- One of two equal halves that together press a round steel insert into a vacuum port.
- Datum: port axis and the wall's face. The insert is 48.2 mm across, and its back stands 9.5 mm out of the wall. It must be free to turn until it is clamped.
- The wall has six M6 threads, 13 mm deep, on a 58.7 mm circle; three fall to each half. Screws are M6 x 25 with 1.6 mm washers.
- One insert on each machine carries a 27 mm tube that already has a 40 mm flange at its far end. Others are windows with a clear view of 30 mm.
- At some ports a guard tube of 70 mm bore is clamped round the outside.
- The insert's O-ring must be fully squeezed, and helium must reach it for a leak test.
- 200 a year.

A closed ring would have to pass over the 40 mm flange, which leaves only about 4 mm of lip on the 48.2 mm insert. A split one closes round the tube, and a 31 mm bore suits both the tube and the view. So the ring is turned and drilled whole, then cut into a matched pair. A 3 mm gap between the halves lets helium in.

The seat for the insert is 9.2 mm deep, while the insert stands out by 9.5 mm. The ring therefore stays 0.3 mm off the wall, and the screws' force goes into the insert. That bends the lip, which is 3.5 mm thick, so I use 17-4PH with a yield of 725 MPa.

The outside is 69.9 mm, to go into the guard. At 12.7 mm thick, the screws reach about 10 mm into the wall.

CAD program (CadQuery, mm):

```python
"""Bolt ring half. The origin lies on the port's axis, on the ring's underside, 0.3 mm off the wall's face; z points out of the wall."""

import cadquery as cq

CF_D = 69.9
CF_T = 12.7
CF_PCD = 58.7
CF_BOLTS = 6
CF_HOLE = 6.7
CF_RECESS = 48.3
BOLT_RING_BORE, BOLT_RING_GAP, BOLT_RING_CHAMFER, CF_CHAMFER, INSERT_BACK = 31, 3, 1, 0.5, 9.5  # rotatable: an insert in a split bolt ring
BOLT_RING_LIFT = 0.3  # the bolt ring stays so far off the wall, and presses the insert onto the port's floor
INSERT_SEAT = INSERT_BACK - BOLT_RING_LIFT


def make_bolt_ring_half():  # two halves press an insert into its port; their gaps admit helium for the leak test
    ring = (
        cq.Workplane("XY")
        .circle(CF_D / 2)
        .extrude(CF_T)
        .edges("%CIRCLE")
        .chamfer(CF_CHAMFER)
        # the insert's seat
        .faces("<Z")
        .workplane()
        .cboreHole(BOLT_RING_BORE, CF_RECESS, INSERT_SEAT)
        .faces(">Z")
        .edges(cq.selectors.RadiusNthSelector(0))
        .chamfer(BOLT_RING_CHAMFER)
        .faces(">Z")
        .workplane()
        .polarArray(CF_PCD / 2, 0, 360, CF_BOLTS)
        .hole(CF_HOLE)
    )
    half_space = (
        cq.Workplane("YZ")
        .workplane(offset=BOLT_RING_GAP / 2)
        .rect(2 * CF_D, 4 * CF_T)
        .extrude(CF_D)
    )
    return ring.intersect(half_space)


result = make_bolt_ring_half()
```
